- Closes the open side of a small gear case on a floating brush unit, and holds the outer ends of two shafts.
- Datum: the roller's axis and the case's joint face. Coordinates are rearward and up, in mm.
- Roller shaft at (0, 0): a journal of 3.9 mm reaches 3.5 mm past the joint face. It runs in a sintered bush 4 × 8 × 3 mm and loads it with about 4 N.
- Fixed gear pin, 3 mm, at (−13.1, 13.1): it reaches 1.8 mm past the face and carries up to 10 N.
- Screws of 2.2 mm at (24.5, 0), (6, 24.8) and (−26.5, 0).
- The case's rim follows a band round circles of 28.9 mm at the roller's axis, 35.5 mm at the gear pin and 25.9 mm at the motor's axis (−28.6, 23.9). The screws enter posts of 5.4 mm at its outside.
- The gears end 0.3 mm below the joint face.
- The chassis stands 5.6 mm outboard of that face, up to an edge 2.5 mm below the roller's axis. From 7 mm below the roller's axis downward, the bottom cover's edge stands only 4.8 mm outboard. The unit can sink 2.9 mm and rise 5.9 mm at the roller's axis, and has about 1.6 mm of play outboard.
- Hair and dust outside. 30,000 a year.

The loads are small, so what counts is that both shafts stay in line and dust stays out. One ABS moulding does both, parted at its flat joint face.

- The plate is 2 mm thick. Its outline is a band round circles of 29.2 mm at the roller's axis, 26.2 mm at the motor's axis and 6 mm at the screws, and covers the case's rim and posts. Its inner face is flat, as the gears end just below it.
- The bush needs 3 mm of depth, more than the plate has. A boss of 12 mm rises to 4.5 mm above the joint face. That leaves 1.1 mm to the chassis, and only 0.3 mm to the bottom cover's edge, both less than the unit's play: the boss can catch on the cover as the unit sinks, and on the chassis as it comes down from a rise. So the bottom cover's designer is asked to widen its opening by 1 mm at this end, to 5.8 mm from the joint face, which leaves 1.3 mm there. The brush frame's designer is asked to let the frame reach 1.2 mm nearer to its pivot's support at this end, which cuts the play to about 0.4 mm. The boss needs both changes to stay clear. The seat is 7.92 mm for a light press, and a lip round a 5 mm recess stops the bush. A hole right through would leave the bush open to hair and dust, so the recess is blind. It ends 3.8 mm above the joint face: this clears the journal by 0.3 mm and leaves 0.7 mm of plastic over it.
- The gear pin enters a blind hole of 3.02 mm, 2 mm deep. A boss of 7 mm closes it from outside, so the pin's end is supported and no dust gets in along it.
- Three clearance holes of 2.4 mm take the screws. The pin, a close fit, helps to locate the plate.

The part in CadQuery (millimetres):

```python
"""Roller gear cover. x points rearward, y up and z outboard; the roller's axis lies at (10, 19), and the joint face at z = 94.5."""

import math
import cadquery as cq

WALL = 2.0
LAND = 2.6
SMALL_CLEAR = 2.4
TIGHT = 0.08
ROLLER_STAGE_1, ROLLER_STAGE_2 = (0.6, 13, 50), (1.0, 14, 23)  # module, teeth of the pinion, teeth of the wheel
PIN_2 = 3
BUSH_L = 3


def centres(stage):
    return stage[0] * (stage[1] + stage[2]) / 2


def polar(r, angle, about=(0, 0)):
    return about[0] + r * math.cos(math.radians(angle)), about[1] + r * math.sin(math.radians(angle))


ROLLER_Y = 10
ROLLER_R = 19
ROLLER_RIM_X = 94.5
ROLLER_GEAR = polar(centres(ROLLER_STAGE_2), 135, (ROLLER_Y, ROLLER_R))  # rearward and up
ROLLER_MOTOR = polar(centres(ROLLER_STAGE_1), 145, ROLLER_GEAR)
HOOD_LUGS = [(ROLLER_Y + 24.5, ROLLER_R), (ROLLER_Y + 6, 43.8), (ROLLER_Y - 26.5, ROLLER_R)]
ROLLER_HULL = [(ROLLER_Y, ROLLER_R, 12.8), (*ROLLER_GEAR, 16.1), (*ROLLER_MOTOR, 11.3), (*ROLLER_GEAR, 16.1)]


def hull(circles, z):
    """The outline of a band drawn round circles (x, y, r), given anticlockwise."""
    def normal(a, b):
        return math.degrees(math.atan2(b[1] - a[1], b[0] - a[0]) - math.acos((a[2] - b[2]) / math.dist(a[:2], b[:2])))
    outline = cq.Workplane("XY", origin=(0, 0, z))
    for k, here in enumerate(circles):
        after = circles[(k + 1) % len(circles)]
        start, end = normal(circles[k - 1], here), normal(here, after)
        span = (end - start) % 360
        first, middle, last = (polar(here[2], start + span * t, here) for t in (0, 0.5, 1))
        outline = outline.lineTo(*first) if k else outline.moveTo(*first)
        outline = outline.threePointArc(middle, last)
    return outline.close()


AXIS = (ROLLER_Y, ROLLER_R)


def roller_cover_outline():
    rear, top, front = HOOD_LUGS
    return hull([(*AXIS, ROLLER_HULL[0][2] + 1.8), (*rear, 3), (*top, 3), (*ROLLER_MOTOR, 13.1), (*front, 3)], ROLLER_RIM_X)


def pegs(places, d, z0, z1):
    return cq.Workplane("XY", origin=(0, 0, z0)).pushPoints(places).circle(d / 2).extrude(z1 - z0)


top = ROLLER_RIM_X + WALL
floor = ROLLER_RIM_X + BUSH_L
land = floor - LAND
bush_r = (8 - TIGHT) / 2
mouth_r = bush_r + (land - ROLLER_RIM_X) * math.tan(math.radians(1.5))

# sintered bush, behind a lip: straight over its land, and drafted from there to its mouth
# blind, to keep dust out: it clears the journal's end by 0.3
bore = (
    cq.Workplane("XZ", origin=(*AXIS, 0))
    .polyline([
        (0, ROLLER_RIM_X),
        (mouth_r, ROLLER_RIM_X),
        (bush_r, land),
        (bush_r, floor),
        (2.5, floor),
        (2.5, floor + 0.8),
        (0, floor + 0.8),
    ])
    .close()
    .revolve(360, (0, 0), (0, 1))
)

cover = (
    roller_cover_outline().extrude(WALL)
    .union(pegs([ROLLER_GEAR], 7, top, top + 1.8))
    .union(pegs([AXIS], 12, top, floor + 1.5))
    .cut(bore)
    .cut(pegs([ROLLER_GEAR], PIN_2 + 0.02, ROLLER_RIM_X, top))
    .cut(pegs(HOOD_LUGS, SMALL_CLEAR, ROLLER_RIM_X, top))
)

result = cover
```
